Two dials on an overload relay's front must stay where a screwdriver leaves them, and one spring between them, 50,000 a year, is to do this for both. Depths are from the front face: the upper dial has a round hub of 6.2 mm from 5.3 to 7.1 mm, and the lower one, with its axis 10.2 mm below, has a round journal of 6.2 mm that ends at 5.3 mm and, behind it, a 5.2 mm square with 1.5 mm corner radii from 5.3 to 8.4 mm, which must click at each quarter turn. A screwdriver can push the lower dial in by 0.2 mm. The spring has room between ribs at 5.1 and 14.7 mm depth and 5.2 mm of width between case and cover, in air from -20 to 60 °C.

Hub and square leave a gap of 10.2 - 3.1 - 2.6 = 4.5 mm when a flat faces up. A U-shaped leaf 4.5 mm high fills it, with one leg under the round hub and the other on the flat. As the lower dial turns, a corner reaches 3.06 mm from its axis and squeezes the U by about 0.46 mm, so the dial is driven on to the next flat, and the upper leg presses harder on the hub meanwhile.

At rest on a flat this height only just touches. How far the legs must be set open to brake the upper dial is to be settled by test.

The spring is stamped and bent from 0.2 mm stainless spring steel 301. Its inside radii of 1.5 mm are over seven thicknesses, which hard strip bends without cracking. It is 9.3 mm long and 5 mm wide, so the ribs, case and cover keep it in place, and it needs no fastening. It has 0.2 mm of play across, but lengthwise only 14.7 - 5.3 - 9.3 = 0.1 mm, as its lower leg meets the lower dial's journal before the front rib. That is too little: the dial can be pushed in by 0.2 mm, and the length of bent legs varies by about 0.2 mm either way, so the journal can jam the spring against the rear rib. Both legs must be made 0.4 mm shorter. That leaves 0.5 mm of play, and the upper leg still reaches under 7.1 - 5.8 = 1.3 mm of the hub.

The model, in FreeCAD:

```python
"""Detent spring. A friction brake on the current dial, the upper one, and a detent on the selector, the lower one.
Its open end points to the front, -y. y = 0 lies 14.6 mm behind the front face, z = 0 midway between hub and flat."""

import FreeCAD as App
import Part
from FreeCAD import Vector

DIAL_Z = 57.4
SELECTOR_Z = 47.2
HUB_D = 6.2
SQUARE = 5.2
DETENT_T, DETENT_R, DETENT_W = 0.2, 1.5, 5
DETENT_Z = (SELECTOR_Z + SQUARE / 2, DIAL_Z - HUB_D / 2)
DETENT_END = -9.2


def block(y, height, radius):
    """A block from the open end of the spring to y, with its two corners there rounded."""
    box = Part.makeBox(DETENT_W, y - DETENT_END, height, Vector(-DETENT_W / 2, DETENT_END, -height / 2))
    corners = [e for e in box.Edges if abs(e.CenterOfMass.x) < 1e-6 and abs(e.CenterOfMass.y - y) < 1e-6]
    return box.makeFillet(radius, corners)


height = DETENT_Z[1] - DETENT_Z[0]
outside = block(DETENT_T / 2, height, DETENT_R + DETENT_T)
inside = block(-DETENT_T / 2, height - 2 * DETENT_T, DETENT_R)
spring = outside.cut(inside)

result = spring
Part.show(result)
```
